Background: the stator core of a 400 W servo motor is a 55 mm stack of identical sheets. Design the sheet.
- Rotor: eight poles, 26.5 mm over its band, up to 4,500 rpm (300 Hz in the iron).
- Twelve coils, one round each tooth, 51 turns of 0.55 mm wire. They are wound in place by a needle that needs a 1.4 mm lane.
- Film 0.25 mm thick lines the slots.
- An aluminium frame bored 54.00 mm is heated to 150 °C and dropped over the stack. It must still grip at 90 °C.
- Moulded insulators locate on both ends by three 1.1 mm pegs on a 51.2 mm circle, 120 degrees apart, each behind a tooth.
- The sheets must hold together before winding, with no weld across them.
- 20,000 motors a year, so sheets by the million.

At millions of sheets a progressive die is the clear choice. The strip is M400-50A coated with bonding varnish, so the stack is glued and needs no welds. Sheets of 0.5 mm make 110 per stack where 0.35 mm would need 157; the price is more eddy loss at 300 Hz.

The 27 mm bore leaves 0.25 mm round the rotor. Teeth are 3.8 mm wide. With twelve teeth and eight poles the yoke carries 1/√3 of a tooth's flux, so it needs 3.8 × 0.58 = 2.2 mm, and that is its thinnest place, at the slot corners. Neither starves the other.

Slot mouths of 1.8 mm pass the needle with 0.2 mm each side, while the tooth tips still hold film and wire in. Slot corners have 0.5 mm radii. The outside is 54.08 mm: 0.08 mm of shrink, of which half remains hot. Three 1.2 mm holes take the pegs behind teeth, where the flux divides.

The model, in build123d:

```python
"""Lamination."""

import math
from build123d import *

SHRINK_FIT = 0.08  # of the stack in the frame, which loses 0.04 of it when hot
STATOR_OD = 54
STATOR_BORE = 27
SHEET_T = 0.5
TEETH, TOOTH_W, SLOT_MOUTH, TIP_R, SLOT_FLOOR, SLOT_R = 12, 3.8, 1.8, 14.6, 24.5, 0.5
TOOTH_STEP = 360 / TEETH
PEG_PCD = 51.2
PEG_ANGLES = [0, 120, 240]
PEG_HOLE = 1.2


def tan(degrees):
    return math.tan(math.radians(degrees))


def polar(r, angle):
    return r * math.cos(math.radians(angle)), r * math.sin(math.radians(angle))


def pattern(pcd, angles, z=0):
    return [(*polar(pcd / 2, a), z) for a in angles]


def bore(d, depth):
    """A plain hole along -z from the current locations."""
    Cylinder(d / 2, depth, align=(Align.CENTER, Align.CENTER, Align.MAX), mode=Mode.SUBTRACT)


HALF_STEP = TOOTH_STEP / 2


def beside_tooth(along, across):
    """A place along and across the tooth at +15 degrees, as seen from the slot on +x."""
    p = Vector(along, -across).rotate(Axis.Z, HALF_STEP)
    return p.X, p.Y


def tooth_reach(floor, across):
    """How far along a tooth the slot's floor lies, that far off the tooth's middle."""
    return floor / math.cos(math.radians(HALF_STEP)) - across * tan(HALF_STEP)


def slot_corners():
    """One slot between the teeth at -15 and +15 degrees: from its mouth, across its floor, and back."""
    side = [(STATOR_BORE / 2 - 1, SLOT_MOUTH / 2), (STATOR_BORE / 2 + 0.7, SLOT_MOUTH / 2),
            *[(*beside_tooth(along, TOOTH_W / 2), SLOT_R) for along in (TIP_R, tooth_reach(SLOT_FLOOR, TOOTH_W / 2))]]
    return [*side, *[(c[0], -c[1], *c[2:]) for c in side[::-1]]]


def lamination_outline(od, bore_d):
    with BuildSketch() as slot:
        Polygon(*[c[:2] for c in slot_corners()][::-1], align=None)
        fillet([v for v in slot.vertices() if abs(v.Y) > SLOT_MOUTH], SLOT_R)
    with BuildSketch() as sheet:
        Circle(od / 2)
        Circle(bore_d / 2, mode=Mode.SUBTRACT)
        with PolarLocations(0, TEETH, HALF_STEP):
            add(slot.sketch, mode=Mode.SUBTRACT)
    return sheet.sketch


with BuildPart() as lamination:
    extrude(lamination_outline(STATOR_OD + SHRINK_FIT, STATOR_BORE), amount=SHEET_T)
    with Locations(*pattern(PEG_PCD, PEG_ANGLES, SHEET_T)):
        bore(PEG_HOLE, SHEET_T)

result = lamination.part
```
